- An arm that reaches rearward from a router's carriage, over the gantry's top cover, and draws a drag chain along.
- Seat: a flat pad, 20 mm wide and 23 mm long, on a plate that may be tapped M4. Datums: the pad's rear edge, top and centre line.
- The cover begins 7 mm behind the edge; its top is 2 mm below the pad's.
- The chain's end, 36 mm wide along the arm's direction, stands 6 mm above the pad's level, its middle 87 mm behind the edge. Its M3 holes are 81 and 93 mm behind, 0.5 mm left of centre.
- A cable tie, 3.6 mm wide, loops down from the chain's end 5.5 mm right of centre, at 75 and 83.5 mm, and closes underneath. A second tie's band needs the space from 10.5 mm left of centre outward. Its head, 8 mm square and 5.6 mm deep, hangs under the chain's end from 9 mm left of centre outward, 87 to 95 mm behind the edge.
- Chain and lines load it with 10 N at most.
- 800 a year.

But for one notch, nothing here asks for a shaped part. A straight piece of 20 x 6 mm flat bar in 6061, sawn to 128 mm, notched and drilled in a jig, spans from the pad to the chain's far side.

The 6 mm thickness brings the chain's end to its level without packing, and it is stiff enough. Under 10 N at 87 mm the bar sags 10 x 87³/(3 x 69,000 x 360) = 0.09 mm, against 2 mm of air above the cover. The stress at the pad's edge is 10 x 87/120 = 7 N/mm².

The width matches the pad, and its left edge just clears the second cable tie's band, but not that tie's head: a straight edge would foul it by 1 mm. So the left edge has a notch 2 mm deep, from 85 to 97 mm behind the pad's edge, which leaves 1 mm of air beside the head. A 12 mm end mill cuts it in one pass, with the bar on edge.

Two 4.5 mm holes, 12 mm apart, hold the arm on the pad and keep it from swinging. Two 3.4 mm holes take the chain's screws. Beside them, two more 4.5 mm holes let the first tie pass through the bar, so it can be closed from below where its head is out of the lines' way.

The part in OpenSCAD (millimetres):

```openscad
/* X chain bracket. The origin is the middle of its front end, on the pad; y runs rearward, and the pad's rear edge is at y = 23. */

$fn = 96;

HEAD_X = 113;
TIE_T = 1.3;
LINK_W = 36;
LINK_INNER_W = 25;
END_HOLE_X = 16;
END_HOLE_PITCH = 12;
X_CHAIN_Y = 565;
X_CHAIN_MOVING = 90;
// the X chain's bracket
ARM_X = -38.5;
ARM_W = 20;
ARM_Y = 455;
ARM_SCREW_YS = [462, 474];
ARM_T = 6;
NOTCH_Y = 108;  // the notch's near end; it clears the second tie's head
NOTCH_L = 12;
NOTCH_DEPTH = 2;
LINES_W = 14;
LINES_LANE = (LINK_INNER_W - LINES_W) / 2 - TIE_T;  // here half the distance between the first tie's holes; the loom is the bundle that this tie holds
LOOM_LANE = (LINES_W + TIE_T) / 2;
LOOM_BAR_X = 10;  // the loom's bar, from the moving end's pin
CLEAR_3 = 3.4;
CLEAR_4 = 4.5;
SIDES = [-1, 1];
eps = 0.01;

// The moving end's pin, from the middle of the bracket's near edge
END_X = X_CHAIN_MOVING - HEAD_X - ARM_X;
END_Y = X_CHAIN_Y - ARM_Y;

module bore(d, x, y) {
    translate([x, y, -eps])
        cylinder(d = d, h = ARM_T + 2 * eps);
}

difference() {
    translate([-ARM_W / 2, 0, 0])
        cube([ARM_W, X_CHAIN_Y + LINK_W / 2 - ARM_Y, ARM_T]);

    translate([-ARM_W / 2 - eps, NOTCH_Y, -eps])
        cube([NOTCH_DEPTH + eps, NOTCH_L, ARM_T + 2 * eps]);

    for (y = ARM_SCREW_YS)
        bore(CLEAR_4, 0, y - ARM_Y);

    for (s = SIDES) {
        bore(CLEAR_3, END_X - END_HOLE_X, END_Y + s * END_HOLE_PITCH / 2);
        bore(CLEAR_4, END_X - LOOM_BAR_X, END_Y - LOOM_LANE + s * LINES_LANE);  // the loom's tie, 3.6 wide, is closed below
    }
}
```
